When a fuse blade leaves its contact under load, an arc follows it. This piece has to draw the arc away from the contact and help to split it. Three stand in a row across the blade's path, and a switch has three such rows: 360,000 a year.

Datum: the contact's centre, seen along the blade's travel; mm.
- The blade is 6 thick. It comes from the fuse's side and ends up to 7.5 beyond the centre. It must pass freely.
- Two insulating cheeks stand 13.4 apart and are 1 thick. Each has openings 3.96 long, on the centre line, and 0.85 high, at 2.6 pitch, to hold the pieces by a press fit.
- Room along the blade, where the pieces stand: from 4.1 on the fuse's side to 9.15 beyond the centre. The cheeks can shift 0.1 either way along it.
- Short bursts of arc heat, then dry indoor air.

An arc is pulled into iron that surrounds it on three sides, so the plate is a horseshoe round the blade's path, open toward the fuse. It is magnetic mild steel, DC01, blanked in one stroke, tumbled and zinc plated.

The slot is 7.4 mm wide and leaves the blade 0.7 mm on each side. The legs are 3 mm wide and fill the space to the cheeks. The yoke is 1.2 mm wide and begins 7.85 mm beyond the centre, 0.35 mm past the furthest blade end. When the cheeks shift 0.1 mm toward the fuse, it still clears the blade by 0.25 mm; a 1.5 mm yoke that began at 7.55 mm would then stand 0.05 mm in the blade's way. The outer edge, at 9.05 mm, stays within the room when the cheeks shift the other way.

At 0.8 mm thick and 2.6 mm pitch, 1.8 mm stays open between plates for arc and gas. A tab on each side, 4 mm long, presses into the 3.96 mm opening and ends flush with the cheek's outer face. Outer corners are rounded, the yoke's by 1 mm.

The model, in FreeCAD:

```python
"""Arc plate. A steel horseshoe round the blade's path, which draws the arc in and splits it"""

import math

import FreeCAD as App
import Part
from FreeCAD import Vector

CLIPS_APART = 57.5
BLADE_ROOM = 80.8
JAW_W = 8
JAW_OUT = (CLIPS_APART + JAW_W) / 2
CHUTE_WALL = 1
PLATE_T = 0.8
PLATE_W = 13.4
PLATE_SLOT = 7.4
PLATE_YOKE = 1.2
PLATE_TAB = 4


def mirrored(half):
    """A symmetric run of points from its right half."""
    return [(-p[0], *p[1:]) for p in half[::-1]] + half


def outline(points, z):
    """A face at height z through corners (u, v) or rounded corners (u, v, r)."""
    corners = [Vector(p[0], p[1], z) for p in points]
    bends = []
    for i, p in enumerate(points):
        corner = corners[i]
        if len(p) == 2:
            bends.append([corner])
            continue
        r = p[2]
        back = (corners[i - 1] - corner).normalize()
        ahead = (corners[(i + 1) % len(corners)] - corner).normalize()
        half_angle = back.getAngle(ahead) / 2
        setback = r / math.tan(half_angle)
        middle = corner + (back + ahead).normalize() * (r / math.sin(half_angle) - r)
        bends.append([corner + back * setback, middle, corner + ahead * setback])
    edges = []
    for i, bend in enumerate(bends):
        edges.append(Part.LineSegment(bends[i - 1][-1], bend[0]).toShape())
        if len(bend) == 3:
            edges.append(Part.Arc(*bend).toShape())
    return Part.Face(Part.Wire(edges))


PLATE_END = BLADE_ROOM / 2 - JAW_OUT + 0.2  # clears the blade though the cheeks can shift 0.1
ARC_PLATE = mirrored([(PLATE_SLOT / 2, PLATE_END, 0.5), (PLATE_SLOT / 2, 0.2 - JAW_W / 2, 0.5), (PLATE_W / 2, 0.2 - JAW_W / 2, 0.5), (PLATE_W / 2, -PLATE_TAB / 2),
                      (PLATE_W / 2 + CHUTE_WALL, -PLATE_TAB / 2, 0.4), (PLATE_W / 2 + CHUTE_WALL, PLATE_TAB / 2, 0.4), (PLATE_W / 2, PLATE_TAB / 2),
                      (PLATE_W / 2, PLATE_END + PLATE_YOKE, 1)])

plate = outline(ARC_PLATE, -PLATE_T / 2).extrude(Vector(0, 0, PLATE_T))

result = plate
Part.show(result)
```
